A drip tray on a wafer robot needs one more panel in its side, where the arm's elbow swings past 12 mm inside it, and 120 trays are built a year. The panel's inner face is 93.1 mm long; at its ends the adjoining walls, 4 mm PVC, turn inward by 28.2° and 30.1°, and their tops stand 140 mm above the floor. The floor is 5 mm PVC, its edge meets the panel's inner face, and the joints must keep in splashes of rinse water and plating solution, which are the only load.

The panel has to join PVC on three sides without a leak, so it is PVC too and is hot-gas welded. At 4 mm it matches the adjoining walls, and the corners meet edge to edge.

Each end is mitred at half the corner's angle, 14.1° and 15.0°. The outer face is then about 95.1 mm long. With both neighbours cut to the same angles, the faces close along their full height. Mitres alone, though, would leave no groove for the welding rod, which would fuse only to the surface. So this wall's outer edge at each corner is bevelled 3 mm deep, at 30° to the joint, which shortens the outer face to about 91.9 mm. The designers of both adjoining walls are asked for the same bevel on theirs; each pair makes a 60° groove and leaves about 1 mm at its root.

The strip is 145 mm high: 140 above the floor and 5 down beside its edge, so floor and wall end flush underneath and are welded there. Square edges would give the rod no groove here either, so the wall's lower inner edge has the same bevel, and the floor's designer is asked for it on the lower edge that meets this wall. That leaves 2 mm of the floor's 5 at the root.

A straight strip needs only a saw, and a scraper for the bevels. Bending several walls from one sheet would save welds, but heated bends in PVC are harder to keep in place, and the elbow passes close by.

CAD program (build123d, mm):

```python
"""Elbow wall."""

import math
from build123d import *

FLOOR_T = 5
WALL_T = 4
WALL_H = 140
WALLS = [(-270, -111), (-168, -211), (57, -211), (139, -167), (231, -18), (230, 21), (220, 70), (191, 71), (65, 160), (-231, 160), (-286, 58)]
RISERS = [(-135, WALLS[8][1]), (-221, 47), (-221, -45), (-135, WALLS[1][1])]
RELIEF_DEPTH = 1.5
RELIEF_Z = 70
WELD_DEPTH = 3  # of the bevels that make room for the welding rod
WELD_ANGLE = 30  # of each bevel to its joint; the adjoining piece has the other half of the groove
Y = Vector(0, 1, 0)
Z = Vector(0, 0, 1)


def outline(corners):
    """A sketch through corners (x, y) or (x, y, radius)."""
    with BuildSketch() as plan:
        Polygon(*[c[:2] for c in corners], align=None)
        for x, y, *radius in corners:
            if radius:
                fillet(plan.vertices().sort_by_distance((x, y, 0))[0], radius[0])
    return plan.sketch


def rectangle(x0, x1, y0, y1, radius=0):
    corner = (radius,) if radius else ()
    return outline([(x0, y0, *corner), (x1, y0, *corner), (x1, y1, *corner), (x0, y1, *corner)])


def boss(sketch, z0, z1, mode=Mode.ADD):
    extrude(Pos(0, 0, z0) * sketch, amount=z1 - z0, dir=Z, mode=mode)


def heading(a, b):
    return math.degrees(math.atan2(b[1] - a[1], b[0] - a[0]))


def panel_sizes(line, k):
    """Length of panel k's inner face, and the mitres at its start and end. Risers end flat against the side walls."""
    ways = [heading(a, b) for a, b in zip(line, line[1:])]
    turns = [((b - a + 180) % 360 - 180) / 2 for a, b in zip(ways, ways[1:])]
    ends = (ways[0] + 90, -90 - ways[-1]) if line is RISERS else (0, 0)
    mitres = [ends[0], *turns, ends[1]]
    return math.dist(line[k], line[k + 1]), mitres[k], mitres[k + 1]


line = WALLS
k = 2
z0 = -FLOOR_T
z1 = WALL_H
notch = None
relief = None

length, start, end = panel_sizes(line, k)
root = WALL_T - WELD_DEPTH  # the mitres run so deep from the inner face, and the bevels from there to the outer one
before, after = (root * math.tan(math.radians(m)) for m in (start, end))
near, far = (WELD_DEPTH * math.tan(math.radians(WELD_ANGLE - m)) for m in (start, end))
lower_bevel = [(0, z0), (0, z0 + WELD_DEPTH), (-WELD_DEPTH * math.tan(math.radians(WELD_ANGLE)), z0)]  # beside the floor's edge
with BuildPart() as strip:
    boss(outline([(0, 0), (-before, -root), (near - before, -WALL_T), (length + after - far, -WALL_T), (length + after, -root), (length, 0)]), z0, z1)
    extrude(Plane.YZ * outline(lower_bevel), amount=length + WALL_T, both=True, mode=Mode.SUBTRACT)
    if notch:
        extrude(Plane.XZ * rectangle(*notch, 3.5), amount=WALL_T, dir=-Y, mode=Mode.SUBTRACT)
    if relief:
        extrude(Plane.XZ * rectangle(*relief, RELIEF_Z, z1 + 10, 3.5), amount=RELIEF_DEPTH, dir=-Y, mode=Mode.SUBTRACT)

result = strip.part
```
